The job is to cap a quadcopter's folding arm, keep its motor in and hold the arm at both ends of its swing of 115 or 118°. With heights from the ground, it sits on the lower half at 16.1, and thrust ribs of the body lie above the hub at 18.8. A 3.3 mm boss comes down through the hub onto the body's pivot post, which is 3.4 across at 12.2 and ends at 17.4. The guard wall round the hub has a radius of 4.1, with two grooves 0.35 deep, 40° flanks, each 3.5° past a stop. The lower half guides a nose up to 2.3 wide in its floor, 185° anticlockwise from the beam as seen from above. Its channel is 3.4 wide at the top, with shoulders 8.46 from the pivot. The motor is 14.85 from the pivot, 6 across, with its top at 22.7; a 3.7 mm propeller hub turns from 23.5 up. At the outer end the lower half has a barb 2.4 wide, underside at 15.1, crest 4.2 from the motor axis. Two leads leave upward by the hub. A blocked motor kicks with 1.7 mN m, also in damp air. 400,000 a year.

Holding the arm calls for a spring, and I mould it into the hub's wall: a tongue 0.7 mm thick that hangs from the roof between two gaps. One gap also lets the leads out. Its nose is shaped to reach 4.68 mm from the pivot, so it stays pressed into the flank of its groove and takes up the play. I estimate 12 mN m dry and 4.5 with moist nylon, against the 1.7 needed; to be tested.

PA6 suits the tongue and the latch, which both flex. The latch is a loop that snaps over the barb. The cap's wall is open behind its two legs, so they bend over their whole length. One slide forms its eye.

The cap's inside ends 0.2 mm above the motor, and its top has a 4.2 mm hole for the propeller's hub. Four windows, 3.1 wide, let the heat out. Two guides enter the lower half's channel and keep the halves in line.

The part in build123d (millimetres):

```python
"""Arm upper."""

import math
from build123d import *

ROTOR_PITCH = 54
PIVOT_PITCH = 33
ARM = (ROTOR_PITCH - PIVOT_PITCH) / math.sqrt(2)
WALL = 0.9
DRAFT = 1
FINE_DRAFT = 0.6  # hub, beam, tongue, latch relief and pivot post
PLAY = 0.2
LEAD_IN = 0.3
HUB_R = 3.9
TRACK_R = HUB_R + PLAY
POST_D = 3.4
POST_Z = 17.4
HUB_WALL = 0.7
TONGUE_AT, TONGUE_HALF, TONGUE_Z = 185, 22, 12.4
NOSE_H = 1.2
NOSE_R = 4.68
FLANK = 40
NOSE_W = 2.3
NOTCH_FROM, NOTCH_R, SLIT = 134, 2.4, 16  # the leads leave the hub by this notch
ARM_Z, SPLIT_Z, ARM_TOP = 12.2, 16.1, 18.7
BEAM_W = 5.2
POD_R = 3.85
CAP_TOP = 23.6
WINDOW_Z, WINDOW_W, WINDOW_R, CAP_HOLE = 20, 3.1, 2.85, 4.2
LOOP_W, LOOP_R, LOOP_Z, LOOP_ROOT, LOOP_TOP = 4.6, 4.65, 14.3, 17.8, 18.5
BARB_W = 2.4
BARB_Z = 15.1
BARB_SLACK = 0.15
GUIDE_X, GUIDE_L, GUIDE_T, GUIDE_Z = 7.2, 2.4, 0.8, 14.9
MOTOR_D = 6
MOTOR_TOP = 22.7
UP = (Align.CENTER, Align.CENTER, Align.MIN)


def lean(height, angle=DRAFT):
    return height * math.tan(math.radians(angle))


def turned(profile, start=0, end=360):
    """A profile of (radius, height), revolved about z between two angles."""
    with BuildPart() as part:
        with BuildSketch(Plane.XZ.rotated((0, 0, start))):
            with BuildLine():
                Polyline(*profile, close=True)
            make_face()
        revolve(axis=Axis.Z, revolution_arc=end - start)
    return part.part


def block(xs, ys, zs, taper=0, r=0):
    """A block between two values of x, y and z, which narrows by taper from the first z to the second."""
    with BuildPart() as part:
        with BuildSketch(Plane.XY.offset(zs[0])) as outline:
            with Locations((sum(xs) / 2, sum(ys) / 2)):
                Rectangle(abs(xs[1] - xs[0]), abs(ys[1] - ys[0]))
            if r:
                fillet(outline.vertices(), r)
        extrude(amount=zs[1] - zs[0], taper=taper)
    return part.part


def across(width, middle=0):
    return middle - width / 2, middle + width / 2


def post_r(z):
    """The pivot post narrows upward with its draft."""
    return POST_D / 2 - lean(z - ARM_Z, FINE_DRAFT)


def detent_wedge(tip):
    """The plan of the detent's nose and of its grooves."""
    land, root = 0.15, NOSE_W / 2
    depth = lean(root - land, FLANK)
    return (tip - depth, -root), (tip, -land), (tip, land), (tip - depth, root)


def arm_half(to_z, beam_wall=0.0, hub_wall=0.0):
    """The hub and the beam that runs from it to the pod, from the split to the height to_z, with their draft."""
    with BuildPart() as half:
        with BuildSketch(Plane.XY.offset(SPLIT_Z)):
            Circle(HUB_R - hub_wall)
            Rectangle(ARM, BEAM_W - 2 * beam_wall, align=(Align.MIN, Align.CENTER))
        extrude(amount=to_z - SPLIT_Z, taper=FINE_DRAFT)
    return half.part


def ring(rs, zs, start=0, end=360):
    return turned([(rs[0], zs[0]), (rs[1], zs[0]), (rs[1], zs[1]), (rs[0], zs[1])], start, end)


def cap_room():
    """The inside of the upper half."""
    bore, seat = post_r(POST_Z) + PLAY / 2 + 0.02, MOTOR_D / 2 + 0.02
    with BuildPart() as room:
        add(arm_half(ARM_TOP - WALL, WALL, HUB_WALL))
        add(turned([(0, ARM_TOP - WALL), (bore, ARM_TOP - WALL), (bore, ARM_TOP - LEAD_IN), (0, ARM_TOP - LEAD_IN)]))
        with Locations((ARM, 0)):
            add(turned([(0, SPLIT_Z), (seat + 0.15, SPLIT_Z), (seat + 0.06, SPLIT_Z + LEAD_IN), (seat, MOTOR_TOP + PLAY), (CAP_HOLE / 2, MOTOR_TOP + PLAY),
                        (CAP_HOLE / 2, CAP_TOP), (0, CAP_TOP)]))
        add(ring((NOTCH_R, HUB_R - HUB_WALL), (SPLIT_Z, ARM_TOP - WALL), TONGUE_AT - TONGUE_HALF, TONGUE_AT + TONGUE_HALF))
        add(ring((NOTCH_R, HUB_R + 1), (SPLIT_Z, ARM_TOP - WALL), TONGUE_AT + TONGUE_HALF, TONGUE_AT + TONGUE_HALF + SLIT))
    return room.part


def cap_openings():
    """Four windows in the motor cap, the notch for the leads, and the mouth of the pivot bore."""
    bore = post_r(POST_Z) + PLAY / 2 + 0.02
    with BuildPart() as openings:
        with Locations(*(Pos(ARM, 0) * Rot(0, 0, turn) for turn in range(45, 360, 90))):
            add(block((2, POD_R + 1), across(WINDOW_W), (WINDOW_Z, CAP_TOP), -DRAFT))
        with Locations((ARM, 0, WINDOW_Z)):
            Cone(WINDOW_R, WINDOW_R - 0.1, CAP_TOP - WINDOW_Z, align=UP, mode=Mode.SUBTRACT)
        add(ring((NOTCH_R, HUB_R + 1), (SPLIT_Z, ARM_TOP), NOTCH_FROM, TONGUE_AT - TONGUE_HALF))
        add(turned([(0, ARM_TOP - LEAD_IN), (bore, ARM_TOP - LEAD_IN), (bore + 0.2, ARM_TOP), (0, ARM_TOP)]))
    return openings.part


def loop_window(reach=LOOP_R + 1):
    """The eye between the loop's two legs, in the frame of the pod."""
    return block((POD_R - 0.5, reach), across(BARB_W + 2 * PLAY), (BARB_Z - BARB_SLACK, LOOP_ROOT))


def loop_relief():
    """The cap's wall is open behind each leg, which so bends over its whole length; in the frame of the pod."""
    with BuildPart() as relief:
        for way in (1, -1):
            add(block((1, LOOP_R), (way * BARB_W / 2, way * (LOOP_W / 2 + PLAY)), (SPLIT_Z, LOOP_ROOT), FINE_DRAFT))
        add(turned([(0, SPLIT_Z), (POD_R + 0.05, SPLIT_Z), (POD_R + 0.03, LOOP_ROOT), (0, LOOP_ROOT)]), mode=Mode.INTERSECT)
    return relief.part


relief = loop_relief()
with BuildPart() as cap:
    with Locations((0, 0, SPLIT_Z)):
        Cone(POD_R, POD_R - lean(CAP_TOP - SPLIT_Z), CAP_TOP - SPLIT_Z, align=UP)
    fillet(cap.edges().group_by(Axis.Z)[-1], 0.25)
with BuildPart() as loop:
    inside = POD_R + 0.05
    add(turned([(POD_R - 0.4, LOOP_TOP), (POD_R - 0.4, LOOP_ROOT), (inside - 0.02, LOOP_ROOT), (inside, SPLIT_Z), (inside + 0.01, LOOP_Z + LEAD_IN),
                (inside + 0.15, LOOP_Z), (LOOP_R - 0.05, LOOP_Z), (LOOP_R, SPLIT_Z), (LOOP_R - 0.04, LOOP_TOP - 0.3), (LOOP_R - 0.35, LOOP_TOP)], -60, 60))
    add(block((0, LOOP_R + 1), across(LOOP_W), (LOOP_Z, LOOP_TOP)), mode=Mode.INTERSECT)
    add(loop_window(), mode=Mode.SUBTRACT)
with BuildPart() as nose:  # chamfered below, so that it enters its groove as the arm goes onto the post
    with BuildSketch(Plane.XY.offset(TONGUE_Z).rotated((0, 0, TONGUE_AT))):
        back = HUB_R - HUB_WALL + 0.05
        Polygon((back, -NOSE_W / 2), *detent_wedge(NOSE_R), (back, NOSE_W / 2), align=None)
    extrude(amount=NOSE_H)
    add(turned([(TRACK_R + 0.1, TONGUE_Z), (NOSE_R + 0.5, TONGUE_Z), (NOSE_R + 0.5, TONGUE_Z + 1)]), mode=Mode.SUBTRACT)
with BuildPart() as arm:
    add(arm_half(ARM_TOP))
    with Locations((ARM, 0)):
        add(cap)
        add(relief, mode=Mode.SUBTRACT)
        add(loop)
    add(cap_room(), mode=Mode.SUBTRACT)
    add(cap_openings(), mode=Mode.SUBTRACT)
    # The detent tongue and its nose
    root_z, end_z = ARM_TOP - WALL, TONGUE_Z + NOSE_H
    slant = lean(SPLIT_Z - end_z, FINE_DRAFT)
    add(turned([(HUB_R - HUB_WALL, SPLIT_Z), (HUB_R - HUB_WALL + slant, end_z), (HUB_R + slant, end_z), (HUB_R, SPLIT_Z)],
               TONGUE_AT - TONGUE_HALF, TONGUE_AT + TONGUE_HALF))
    add(nose)
    # Guides that enter the channel of the lower half
    for way in (1, -1):
        wall = BEAM_W / 2 - WALL
        add(block(across(GUIDE_L, GUIDE_X), (way * (wall - GUIDE_T), way * (wall - 0.06)), (GUIDE_Z, SPLIT_Z), -2 * DRAFT))
        add(block(across(GUIDE_L + 0.2, GUIDE_X), (way * (wall - GUIDE_T - 0.1), way * (wall + 0.2)), (SPLIT_Z, root_z + 0.1)))

result = arm.part
```
